Users bolt their levers to this part, which sits on the output shaft of a hose-proof servo. It passes 58.8 N m at stall, in both directions, and 588 N sideways.

The lever is held by eight M3 screws on a 34 mm circle. The shaft is Ø12; its shoulder, with a 0.8 mm round in the corner, is our zero. From there up it carries two keys, 4 x 4 and 18 long, 120° apart, which stand 1.5 mm proud and have one round end, at the top. A circlip sits on the shaft from z 18. The servo's housing ends in a fixed boss, Ø26 outside and up to z 3, with an open mouth of Ø22 round the shaft, down to z -1. The shaft seal lies at the bottom of that mouth, and we'd like it shielded from the jet.

There should be no rattle between hub and shaft. We need 500 a year.

The keys set the material. At 6 mm radius stall means 9800 N; shared to three quarters over 16 mm of straight flank, that is 9800 / (1.5 x 16 x 1.5) = 272 MPa. Stainless 420, bought quenched and tempered with 600 MPa yield, carries it and stands the water. It is turned and reamed from bar, the keyways are broached, and the finish is passivated.

To use the full 18 mm of key, the hub reaches down into the boss with a Ø21 spigot, 0.5 mm clear all round, which also shields the seal. The flange, Ø40 x 3, starts 1 mm above the boss and has the eight M3 threads; each takes 432 N from the torque at stall. The Ø22 collar above leaves 2.9 mm of wall outside the keyways' corners and room for screw heads.

An M3 set screw opposite the keys presses the hub to one side and takes up the play.

CAD program (FreeCAD, mm):

```python
"""Hub. z = 0 is the underside of the flange, 4 mm above the shaft's shoulder."""

import math
import FreeCAD as App
import Part
from FreeCAD import Vector

lead_in = 0.3
root_r = 0.4
shaft_d = 12
shoulder_r = 0.8
key_w = 4
hub_keyway_depth = 1.8
key_angles = (-60, 60)
hub_h = 14
hub_flange_d = 40
hub_flange_t = 3
hub_collar_d = 22
hub_holes = 8
hub_hole_circle = 34
set_screw_z = 8.5
set_screw_mouth_d = 3.8
spigot_d, spigot_l = 21, 4  # lengthens the keys and shields the seal

X = Vector(1, 0, 0)
Z = Vector(0, 0, 1)


def rim(shape, d, z):
    """The circular edges of diameter d about Z at height z."""
    return [e for e in shape.Edges
            if isinstance(e.Curve, Part.Circle)
            and abs(e.Curve.Radius - d / 2) < 1e-4
            and abs(e.Curve.Center.z - z) < 1e-4]


def seat(d, depth, mouth, way, lead=lead_in):
    """A seat with a lead-in at its mouth, going from mouth along way."""
    cone = Part.makeCone(d / 2 + lead, d / 2, lead, mouth, way)
    bore = Part.makeCylinder(d / 2, depth - lead, mouth + way * lead, way)
    return cone.fuse(bore)


spigot = Part.makeCylinder(spigot_d / 2, spigot_l, Vector(0, 0, -spigot_l))
flange = Part.makeCylinder(hub_flange_d / 2, hub_flange_t)
collar = Part.makeCylinder(hub_collar_d / 2, hub_h - hub_flange_t, Vector(0, 0, hub_flange_t))
hub = flange.multiFuse([spigot, collar]).removeSplitter()

hub = hub.makeChamfer(lead_in, rim(hub, spigot_d, -spigot_l)
                      + rim(hub, hub_flange_d, 0)
                      + rim(hub, hub_flange_d, hub_flange_t))
hub = hub.makeChamfer(0.5, rim(hub, hub_collar_d, hub_h))
hub = hub.makeFillet(root_r, rim(hub, spigot_d, 0) + rim(hub, hub_collar_d, hub_flange_t))

hub = hub.cut(seat(shaft_d, spigot_l + hub_h, Vector(0, 0, -spigot_l), Z, shoulder_r))

for angle in key_angles:  # keyways
    keyway = Part.makeBox(shaft_d / 2 + hub_keyway_depth, key_w, spigot_l + hub_h,
                          Vector(0, -key_w / 2, -spigot_l))
    hub = hub.cut(keyway.rotated(Vector(0, 0, 0), Z, angle))

for i in range(hub_holes):  # M3, for the load
    a = 2 * math.pi * i / hub_holes
    mouth = Vector(hub_hole_circle / 2 * math.cos(a), hub_hole_circle / 2 * math.sin(a), hub_flange_t)
    hub = hub.cut(seat(3, hub_flange_t, mouth, Vector(0, 0, -1)))

# M3, for the set screw
hub = hub.cut(seat(3, hub_collar_d / 2, Vector(-hub_collar_d / 2, 0, set_screw_z), X, (set_screw_mouth_d - 3) / 2))

result = hub.removeSplitter()
Part.show(result)
```
